Needed 1,500 times a year, this gasket keeps dust and splashes out of a motor's wiring room, in a joint that is opened now and then for service. It lies between a flat cover and the milled end face of a cast housing, which metal feet hold exactly 1 mm apart; the face is a 69.2 mm square with bevelled corners round an opening 61 mm square, from which 6.5 mm radius columns at the corners (on a 76 mm circle, each with an open 9.3 mm counterbore for a screw's head, which water can reach from outside) and 6 mm radius bosses at x ±28.5, y ±18 stand out, with a rib at the top, down to y 27.5, which is 15 mm wide at its lower edge and spreads at 45° on both sides above it, and a 5.6 mm foot passes through at each boss. The motor runs warm, and its screws are small, so the gasket must seal with little force.

With the gap fixed at 1 mm, the sealing force depends only on the gasket's thickness and softness. Solid rubber squeezed by a third over this area would bow the cover between its four small screws. Closed-cell nitrile sponge, 1.5 mm thick, takes the same squeeze softly and still makes up for a cover that isn't quite flat.

The shape follows the housing's face: the bevelled square outside, the opening with its columns, bosses and rib inside. Along the sides the strip is about 4 mm wide. The corners stay whole, so the gasket also covers the screw heads sunk in the columns. Between their counterbores and the room it seals on its narrowest land, 1.85 mm wide.

Holes of 6 mm leave 0.2 mm round each foot, so the sponge isn't pinched under the metal, and about 3 mm of sponge remains round each hole. A steel-rule die cuts the whole outline in one stroke and costs little.

The part in build123d (millimetres):

```python
"""Cover gasket. Drawn at its free thickness; the cover squeezes it by a third."""

from math import cos, radians, sin, sqrt, tan
from build123d import *

SIDE = 70
BEVEL = 4
LENGTH = 210
BEAD_W = 1.5
FRONT_L = 64
TUBE_L = 92
COVER_T = 3
GASKET_T, GASKET_FITTED = 1.5, 1
REAR_L = LENGTH - FRONT_L - TUBE_L - COVER_T - GASKET_FITTED
CORNERS = (45, 135, 225, 315)
CAST_R = 2
TIE_CIRCLE = 76
REAR_DRAFT = 0.5
REAR_TAPER = (REAR_L - BEAD_W) * tan(radians(REAR_DRAFT))
BOX_HALF = 30.5
COLUMN_R = 6.5
COVER_BOSS_R = 6
RIB_HALF, RIB_AT = 7.5, 27.5  # half the rib's width at its lower edge, and that edge's height above the centre
COVER_HOLES = [(x * 28.5, y * 18) for x in (-1, 1) for y in (-1, 1)]
GASKET_HOLE_D = 6


def polar(r, angle):
    return r * cos(radians(angle)), r * sin(radians(angle))


TIE_HOLES = [polar(TIE_CIRCLE / 2, a) for a in CORNERS]


def square(z, grow=0.0):
    """The body's bevelled square at z, larger by grow on each side."""
    with BuildSketch(Plane.XY.offset(z)) as outline:
        Rectangle(SIDE + 2 * grow, SIDE + 2 * grow)
        chamfer(outline.vertices(), BEVEL + grow * (2 - sqrt(2)))
    return outline.sketch


def wiring_room(z, inset=0.0):
    """The outline of the room under the cover, between the rib and the columns of the tie and cover screws"""
    half, rib, flat = BOX_HALF - inset, RIB_AT - inset, RIB_HALF + inset * (sqrt(2) - 1)
    with BuildSketch(Plane.XY.offset(z)) as room:
        Rectangle(2 * half, 2 * half)
        Polygon((-flat, rib), (flat, rib), (flat + BEVEL, rib + BEVEL), (-flat - BEVEL, rib + BEVEL), align=None, mode=Mode.SUBTRACT)
        with Locations(*TIE_HOLES):
            Circle(COLUMN_R + inset, mode=Mode.SUBTRACT)
        with Locations(*COVER_HOLES):
            Circle(COVER_BOSS_R + inset, mode=Mode.SUBTRACT)
        fillet(room.vertices(), CAST_R - inset)
    return room.sketch


with BuildPart() as gasket:
    extrude(square(0, -REAR_TAPER), GASKET_T)
    extrude(wiring_room(0), GASKET_T, mode=Mode.SUBTRACT)
    with Locations(*COVER_HOLES):
        Hole(GASKET_HOLE_D / 2)

result = gasket.part
```
